The deck closes a microplate reader's dark chamber from above and carries the optics. Positions are in mm from the instrument's centre.
- It lies on two flanges, flat from x ±171 to ±188, with M4 threads at x ±180, y 0 and ±150, and seats for 3 mm pins at (-180, -75) and (180, 75).
- Wells must come back within 0.3 mm, in line with optics on the chamber's floor.
- Lens tubes 16 thick pass at (-35, -32), moving up and down, and at (-11, -56), fixed.
- Monochromators, about 3 kg, stand on M6 bolts at (70, 0) and (18, 161).
- Later modules need openings of 120 x 22 at (-33, -90) and 40 x 16 at (-22, -180).
- Cables pass at (150, 95) in a 16 mm grommet, fibres at (-149, -32) in a 9 mm bush, air through 16 x 30 gaps in the side edges at y 187.
- Foam underneath shuts unused holes.
- The moving tube's mount takes M4 at (-100, -46) and (-60, -46) and 3 mm pins at (-103, -22) and (-59, -22). The fixed tube's takes M3 at (-8, -26) and (-8, -12) and pins at (-42, -59) and (-8, -19).
- Until the modules come, covers shut their openings, on M4 at x -107 and 41, y -103 and -77, and on M3 at (-52, -186) and (8, -186).
- Side walls stand on M4 at x 134, y -130, 0 and 135, and at x -134, y -45 and 135.
- A heated roof hangs below on M3 at (-113, -177), (69, -177), (-100, -90), (36, -90), (69, 81) and (-113, 81).
- An air probe screws in at (40, -162), M6, and the shipping bolt is kept at (92, -175), M4.
- The housing's bevelled rear corners cut x 188 at y 216.
- 1,200 a year.

Both lens tubes and the monochromators stand on this one plate, so it is flat 6 mm 6061, laser cut, then drilled, reamed and tapped.

Six millimetres gives the M6 bolts a thread as deep as their diameter, and keeps the plate stiff. With 30 N in the middle of the 342 mm span, and only 370 mm of width counted because of the openings, it sags 30 x 342³ / (48 x 69,000 x 6,660) = 0.05 mm. At 3 mm it would sag eight times as much.

M4 screws in 4.5 mm holes could let the deck shift by 0.25 mm, nearly the whole 0.3 mm. Pins in reamed 2.975 mm holes therefore locate it, and more such holes locate the mounts of the two lens tubes.

The moving lens tube has an 18 mm hole, the fixed one 17 mm. The corners are cut off by 16 mm, because square ones would hit the housing at the rear. There are also three spare M5 threads and a 10 mm hole.

CAD program (FreeCAD, mm):

```python
"""Deck."""

import FreeCAD as App
import Part
from FreeCAD import Vector

CLEAR = {3: 3.4, 4: 4.5, 6: 6.6}
DOWEL_TIGHT = 2.975
TRAY_Y = (-210.4, 222)
FLANGE_X = 188
DECK_T = 6
DECK_SCREWS = [(x, y) for x in (-180, 180) for y in (-150, 0, 150)]
DECK_DOWELS = [(-180, -75), (180, 75)]  # one in a hole of the left flange, one in a slot of the right
DUCT_Y, DUCT, HARNESS, FIBRE_WAY, BUSH_D = 187, (16, 30), (150, 95), (-149, -32), 9
STRIP = (-33, -90)
STRIP_SCREWS = [(x, y) for x in (-74, 74) for y in (-13, 13)]
BLANK = (-22, -180)
BLANK_SCREWS = [(-30, -6), (30, -6)]
SPARE_HOLES, DECK_POCKET = [(66, -48), (99, -48), (30, -137)], (112, -110)
SIDE_X = 120
RIGHT_SCREWS, LEFT_SCREWS = [(SIDE_X + 14, y) for y in (-130, 0, 135)], [(-SIDE_X - 14, y) for y in (-45, 135)]
ROOF_SCREWS = [(-113, -177), (69, -177), (-100, -90), (36, -90), (69, 81), (-113, 81)]
AIR_PROBE = (40, -162)
LOCK_STORE = (92, -175)
HEAD_AT = (-35, -32)
ABSORBANCE = (24, -24)
COLUMN_SCREWS = [(-65, -14), (-25, -14)]
COLUMN_DOWELS, BASE_DOWELS = [(-68, 10), (-24, 10)], [(-7, -27), (27, 13)]
BASE_SCREWS = [(27, 6), (27, 20)]
SNOUT_D = 16
MONO_AT = (78, 31, 187)
MONO_D = 94
MONO_LID_T = 5
FOOT_X = -8
FOOT_BOLT = -31
REAR_FOOT_X = -60


def on(z, points, origin=(0, 0)):
    """A pattern on a level face."""
    return [Vector(origin[0] + x, origin[1] + y, z) for x, y in points]


def drill(part, points, d, depth):
    """Holes into a face that looks up."""
    return part.cut([Part.makeCylinder(d / 2, depth, p - Vector(0, 0, depth)) for p in points])


def slot(center, length, width):
    x, y = center
    r = width / 2
    a = length / 2 - r
    z = -DECK_T
    wire = Part.Wire([
        Part.LineSegment(Vector(x - a, y - r, z), Vector(x + a, y - r, z)).toShape(),
        Part.Arc(Vector(x + a, y - r, z), Vector(x + a + r, y, z), Vector(x + a, y + r, z)).toShape(),
        Part.LineSegment(Vector(x + a, y + r, z), Vector(x - a, y + r, z)).toShape(),
        Part.Arc(Vector(x - a, y + r, z), Vector(x - a - r, y, z), Vector(x - a, y - r, z)).toShape(),
    ])
    return Part.Face(wire).extrude(Vector(0, 0, DECK_T))


def deck_plate():
    x, (y0, y1), c = FLANGE_X, TRAY_Y, 16
    corners = [
        (-x + c, y0), (x - c, y0), (x, y0 + c), (x, y1 - c),
        (x - c, y1), (-x + c, y1), (-x, y1 - c), (-x, y0 + c),
    ]
    outline = Part.makePolygon(on(-DECK_T, corners + corners[:1]))
    plate = Part.Face(outline).extrude(Vector(0, 0, DECK_T))
    for side in (-FLANGE_X, FLANGE_X):  # air and cable ducts, outside the chamber
        duct = Part.makeBox(2 * DUCT[0], DUCT[1], DECK_T, Vector(side - DUCT[0], DUCT_Y - DUCT[1] / 2, -DECK_T))
        upright = [e for e in duct.Edges if e.BoundBox.ZLength > DECK_T / 2]
        plate = plate.cut(duct.makeFillet(4, upright))
    return plate


MONO_BOLTS = [(MONO_AT[0] + x, MONO_AT[1] + y) for x, y in ((FOOT_X, FOOT_BOLT), (REAR_FOOT_X, MONO_D + MONO_LID_T - FOOT_BOLT))]


def make_deck():
    deck = deck_plate()
    deck = deck.cut(slot(STRIP, 120, 22))  # the filter module's slot
    deck = deck.cut(slot(BLANK, 40, 16))
    deck = drill(deck, on(0, [HEAD_AT]), SNOUT_D + 2, DECK_T)
    deck = drill(deck, on(0, [ABSORBANCE], HEAD_AT), SNOUT_D + 1, DECK_T)
    deck = drill(deck, on(0, [HARNESS]), 16, DECK_T)
    deck = drill(deck, on(0, [DECK_POCKET]), 10, DECK_T)
    deck = drill(deck, on(0, DECK_SCREWS), CLEAR[4], DECK_T)
    deck = drill(deck, on(0, [FIBRE_WAY]), BUSH_D + 0.1, DECK_T)
    deck = drill(deck, on(0, DECK_DOWELS) + on(0, COLUMN_DOWELS + BASE_DOWELS, HEAD_AT), DOWEL_TIGHT, DECK_T)
    deck = drill(deck, on(0, MONO_BOLTS + [AIR_PROBE]), 6, DECK_T)
    deck = drill(deck, on(0, SPARE_HOLES), 5, DECK_T)
    deck = drill(deck, on(0, STRIP_SCREWS, STRIP) + on(0, COLUMN_SCREWS, HEAD_AT) + on(0, LEFT_SCREWS + RIGHT_SCREWS + [LOCK_STORE]), 4, DECK_T)
    deck = drill(deck, on(0, BASE_SCREWS, HEAD_AT) + on(0, BLANK_SCREWS, BLANK) + on(0, ROOF_SCREWS), 3, DECK_T)
    return deck


result = make_deck()
Part.show(result)
```
